- Carries a balancer's hook from its load cell, and guides a sliding hand grip.
- Datum: underside of the cell's hub; down is negative.
- Hub: 16.5 mm thick, 12.1 mm bore, M12 nut on top. Room above to +30 mm. Below it a fixed ring, 25 mm in bore, reaches −10.5 mm.
- Grip: two ball bushes for a 16 mm shaft, at −117 to −147 and −196 to −226 mm, sliding ±2 mm. A 4 mm cross pin at −108 mm limits it.
- Spring pack, 18 mm long, held from −231 to −249 mm by snap rings for 16 mm shafts.
- Tool clamp: 16 h7 terminal from −261 mm; two M8 bolts cross 10.5 mm off the axis at −271 mm.
- The hook's shank turns at −288 mm.
- Load 1,250 N, the only load path. Damp air. 500 a year.

Ball bushes need a hard, true shaft and the hook needs a tough one. So the rod is 42CrMo4, turned between collet and centre, hardened only where the balls run, then ground to 15.99 mm and blackened.

A collar 24 mm across is pulled up against the hub by the M12 nut, and passes the 25 mm ring. A 3 mm radius eases the step below it. A 5 mm cross hole in the collar takes a bar, which holds the rod while the nut is tightened.

Two grooves, 15.4 mm at the root, hold the snap rings 18 mm apart. At −271 mm a round groove lets the clamp's bolts lie 1.5 mm inside the rod's outline. The rod can't pull out even if the clamp loosens.

The smallest section is the M12 thread: 1,250 N / 84 mm² = 15 MPa. The bolt groove leaves 12.6 mm, or 125 mm². The rod ends at −285 mm, 3 mm above the turning shank.

The part in CadQuery (millimetres):

```python
"""Load rod, upright as fitted. The brief's datum, the underside of the hub, lies at z = -33."""

import cadquery as cq

TIGHT = 0.01
LEAD = 0.5  # lead-in chamfer
SHELL_IN = 3.5
ROOF_T = 5
SHELL_TOP = -SHELL_IN
CELL = (64, 25)
CELL_GAP = 0.5
CELL_TOP = SHELL_TOP - ROOF_T
CELL_LOW = CELL_TOP - CELL[1]
ROD_D, ROD_TOP, ROD_END = 16, -4, -318  # tool terminal 16 h7
ROD_COLLAR = 24
ROD_SHOULDER = -57
ROD_ROOT = 3
TOMMY = (5, -49)
CAGE_Z = -282
SPRING_SEAT = (16.5, 27.4, 1.5)
SPRING_L = 15
CAGE_TOP = CAGE_Z + SPRING_L + 2 * SPRING_SEAT[2]
CLIP_SEAT = 1.3
ROD_CLIP = (15.4, 18.9)
PIN_Z = -141
PIN_D = 4
PINCH_Z = -304
PINCH_OFF = 10.5
PINCH_R = 4.2

SHAFT_R = (ROD_D - TIGHT) / 2
COLLAR_R = ROD_COLLAR / 2
COLLAR_TOP = CELL_LOW + CELL_GAP
NECK_R = 12 / 2
CLIP_ZS = (CAGE_TOP, CAGE_Z - CLIP_SEAT)  # the lower flanks of the grooves

rod = (
    cq.Workplane("XZ")
    .moveTo(0, ROD_END)
    .lineTo(SHAFT_R - LEAD, ROD_END)
    .lineTo(SHAFT_R, ROD_END + LEAD)
    .lineTo(SHAFT_R, ROD_SHOULDER - ROD_ROOT)
    .tangentArcPoint((SHAFT_R + ROD_ROOT, ROD_SHOULDER), relative=False)
    .lineTo(COLLAR_R - LEAD, ROD_SHOULDER)
    .lineTo(COLLAR_R, ROD_SHOULDER + LEAD)
    .lineTo(COLLAR_R, COLLAR_TOP - LEAD)
    .lineTo(COLLAR_R - LEAD, COLLAR_TOP)
    .lineTo(NECK_R, COLLAR_TOP)
    .lineTo(NECK_R, ROD_TOP - LEAD)
    .lineTo(NECK_R - LEAD, ROD_TOP)
    .lineTo(0, ROD_TOP)
    .close()
    .revolve(360, (0, 0), (0, 1))
)

clip_grooves = (
    cq.Workplane("XZ")
    .pushPoints([(ROD_CLIP[0] / 2, z) for z in CLIP_ZS])
    .rect(ROD_D, CLIP_SEAT, centered=False)
    .revolve(360, (0, 0), (0, 1))
)
# the clamp's screws lie in this groove
pinch_groove = (
    cq.Workplane("XZ")
    .moveTo(PINCH_OFF, PINCH_Z)
    .circle(PINCH_R)
    .revolve(360, (0, 0), (0, 1))
)
pin_hole = cq.Workplane("XZ").moveTo(0, PIN_Z).circle(PIN_D / 2).extrude(ROD_D, both=True)
tommy_hole = cq.Workplane("YZ").moveTo(0, TOMMY[1]).circle(TOMMY[0] / 2).extrude(ROD_COLLAR, both=True)

result = rod.cut(clip_grooves).cut(pinch_groove).cut(pin_hole).cut(tommy_hole)
```
